The line terminals of a 600 V breaker stay live when it is switched off. I want a thin insulating screen across them, behind the operator's cover; 4,000 a year, two per bucket.

Work from the axis of the M5 screw that fixes the cover's top. The screen is trapped there between the cover's 52 mm wide flange and a steel bracket, 12.5 mm ahead of the breaker's face. It comes off with the cover when someone needs the terminals.

The terminal screws lie 22.9 mm below the axis, one in the middle and one 34.9 mm to each side. The cover, which stands further forward below its flange, already covers most of the middle one. A 5 mm wide slot in it runs down the middle from 22.5 mm below the axis, and the slider leaves the slot's upper end open at OFF. The cover also has a 7.5 mm hole, 36 mm below the axis and 18.5 mm to the right, and two 3 mm holes to the left.

The operator's slider moves up and down through the screen's plane. It is 26 mm wide and rises to 19.5 mm below the axis.

The breaker is 104.8 mm wide. Expect warmth, and some hot gas when it clears a fault.

The two outer terminals have no cover in front of them, and the slider needs its way through the middle. The screen is therefore an upturned U, 99 mm wide and 45 mm high, with legs that hang in front of the outer terminals. A tongue between them hangs behind the slider, in front of the middle one.

Aramid paper insulates, withstands heat and is tough at 0.5 mm, so it adds little to the screwed joint. The outline with its one hole is die cut flat, 71 mm high with the tongue, which is then creased twice.

The notch is 30 mm wide and clears the slider by 2 mm on each side. If it were just wider than the cover, a wire slanted through the cover's 7.5 mm hole could pass inside the right leg to an outer terminal. Now paper lies behind the holes, except for the lowest 2.3 mm of that one. A straight wire that passes under the leg there meets the breaker 12.7 mm below the terminal's screw.

The notch ends 15.5 mm below the screw, 4 mm above the slider's highest position. Beside the tongue it runs up another 2.5 mm in two slits, 3 mm wide with round ends, as a sharp corner in paper invites a tear.

Each leg runs from 15 to 49.5 mm off the middle, on both sides of its terminal at 34.9 mm, and reaches 14.6 mm below the terminal's screw. The 5.5 mm hole takes the cover's M5 screw, which clamps the paper without further fixings. The fitter sets the screen's upper edge level with the bracket's, as a turn of 3 degrees would bring a leg's end into the slider's way.

Without the tongue, a screwdriver or wire pushed through the cover's 5 mm slot at OFF could touch the middle terminal, which is live. The tongue is creased to run 8 mm back above the slider and then 40 mm down between the slider and the breaker, 2.5 mm behind the one and 4.5 mm ahead of the other. Its end stays behind the slider in every position, by 3 mm when a breaker is reset, so the slider cannot catch it on the way up. It is 24 mm wide, as the slider's back has a hollow 21 mm wide that a narrower tongue could dip into.

Some slanted ways in are not shut. A thin wire slanted 49 degrees through the slot just passes the notch's edge and meets the breaker's face 5.3 mm short of an outer terminal's axis. A breaker whose terminal openings are wider than 10 mm could still let it in. A 2.5 mm rod stops 8.2 mm short.

At OFF, a 1.5 mm wire slanted 64 degrees through the cover's 7.5 mm hole can cross the notch ahead of the tongue and meet the breaker right at the left terminal. A wire slanted in behind the cover's left edge can reach the right terminal in the same way. The supply to the line terminals must therefore be off before anyone works with tools or wire near the cover.

CAD program (build123d, mm):

```python
"""Upper barrier. Origin: the screw hole."""

from build123d import *

KNIFE_R = 0.5
M3 = 3
M4 = 4
M5 = 5
CLEAR = {M3: 3.2, M4: 4.5, M5: 5.5}
UPPER_BARRIER, UPPER_BARRIER_NOTCH, UPPER_BARRIER_TOP, PAPER_T = (99, 45), (30, 22), 7.5, 0.5
TONGUE_W, TONGUE_BACK, TONGUE_DOWN = 24, 8, 40  # creased back above the slider, then down behind it
SLIT_RISE = 2.5  # the slits beside the tongue end so far above its crease


def patch(u, v, radius=0):
    """A rectangle over the spans u and v."""
    with BuildSketch() as sketch:
        with Locations((sum(u) / 2, sum(v) / 2)):
            Rectangle(abs(u[1] - u[0]), abs(v[1] - v[0]))
        if radius:
            fillet(sketch.vertices(), radius)
    return sketch.sketch


def about(middle, width):
    return (middle - width / 2, middle + width / 2)


bottom = UPPER_BARRIER_TOP - UPPER_BARRIER[1]
crease = bottom + UPPER_BARRIER_NOTCH[1]
slit = (UPPER_BARRIER_NOTCH[0] - TONGUE_W) / 2
with BuildPart() as barrier:
    with BuildSketch():
        add(patch(about(0, UPPER_BARRIER[0]), (bottom, UPPER_BARRIER_TOP), KNIFE_R))
        add(patch(about(0, TONGUE_W + slit), about(bottom, 2 * UPPER_BARRIER_NOTCH[1])), mode=Mode.SUBTRACT)
        with Locations([(x, bottom) for x in about(0, TONGUE_W + slit)]):  # the notch's sides, up to the slits' round ends
            SlotOverall(2 * (UPPER_BARRIER_NOTCH[1] + SLIT_RISE), slit, rotation=90, mode=Mode.SUBTRACT)
        Circle(CLEAR[M5] / 2, mode=Mode.SUBTRACT)
    extrude(amount=PAPER_T)
    with BuildSketch(Plane.YZ):  # the tongue, as creased
        add(patch((crease, crease + PAPER_T), (-TONGUE_BACK, PAPER_T)))
        add(patch((crease - TONGUE_DOWN, crease + PAPER_T), (-TONGUE_BACK, PAPER_T - TONGUE_BACK)))
    extrude(amount=TONGUE_W / 2, both=True)

result = barrier.part
```
